- Passes the turning of one lift shaft to a tie rod, which works a second shaft at the far end of a mowing deck.
- Datum: the axis of the 20 mm steel shaft on which it is fixed, deck up.
- Rod pin: 16.9 mm ahead and 31.8 mm above. It is a steel stud with an 18 mm shoulder and a 10 mm spigot, 7 mm long.
- The rod's line lies 16.5 mm off the lever's inner face.
- Force: normally about 0.4 kN; up to 3.3 kN if the deck runs aground with the actuators still lowering it.
- Swing: 49°.
- 2,000 a year, outdoors.

A lever only 36 mm long sees little bending in its own plane. What loads it is the rod's offset. In 8 mm plate the rod works 20.5 mm from the middle, so 3.3 kN gives 68 N m of twist and sideways bending.

Between stud and boss the plate is about 28 mm wide, and I reckon about 230 MPa there. That is right at the yield of mild steel, and I accept it only because it needs a grounded deck and stalled actuators. It should be tested. In normal lifting the stress is about an eighth of that.

The plate is laser cut, with a boss of 19 mm radius running straight into an eye of 12 mm. This keeps the narrow part short. The shaft passes through a 20.2 mm hole and is welded; the stud sits in a 10.1 mm hole. The 8 mm thickness takes the 7 mm spigot, and a plug weld fills the last millimetre.

The part in build123d (millimetres):

```python
"""Tie lever."""

import math
from build123d import *

LIFT_D = 20
LINK_T = 8
PIN_D = 10
EYE_R = 12
BOSS_R = 19
LEVER_L = 36
FRONT_LEAN = 28


def polar(length, degrees, start=(0, 0)):
    return start[0] + length * math.cos(math.radians(degrees)), start[1] + length * math.sin(math.radians(degrees))


def facing_up(edges):
    face = Face(Wire(edges))
    return face if face.normal_at().Z > 0 else -face


def tangents(circles):
    """For a belt run anticlockwise round circles (x, y, r): the angle of its outward normal as it leaves each."""
    return [math.degrees(math.atan2(b[1] - a[1], b[0] - a[0]) - math.acos((a[2] - b[2]) / math.dist(a[:2], b[:2]))) for a, b in zip(circles, [*circles[1:], circles[0]])]


def wrapped(*circles, grow=0.0):
    """The face inside a belt that runs anticlockwise round circles (x, y, r)."""
    angles, edges = tangents(circles), []
    for k, (c, after) in enumerate(zip(circles, [*circles[1:], circles[0]])):
        wrap = (angles[k] - angles[k - 1]) % 360
        edges.append(Edge.make_three_point_arc(*(polar(c[2] + grow, angles[k] - wrap * f, c) for f in (1, 0.5, 0))))
        edges.append(Edge.make_line(polar(c[2] + grow, angles[k], c), polar(after[2] + grow, angles[k], after)))
    return facing_up(edges)


def holes(d, *places):
    """In a sketch: round holes."""
    with Locations(*places):
        Circle(d / 2, mode=Mode.SUBTRACT)


def crank(*arms):
    """A boss for the shaft, and arms (length, angle, hole) as they stand with the deck up."""
    with BuildPart() as part:
        with BuildSketch(Plane.XZ):
            for length, angle, _ in arms:
                add(wrapped((0, 0, BOSS_R), (*polar(length, angle), EYE_R)))
            holes(LIFT_D + 0.2, (0, 0))
            for length, angle, d in arms:
                holes(d, polar(length, angle))
        extrude(amount=LINK_T / 2, both=True)
    return part.part


result = crank((LEVER_L, 90 + FRONT_LEAN, PIN_D + 0.1))
```
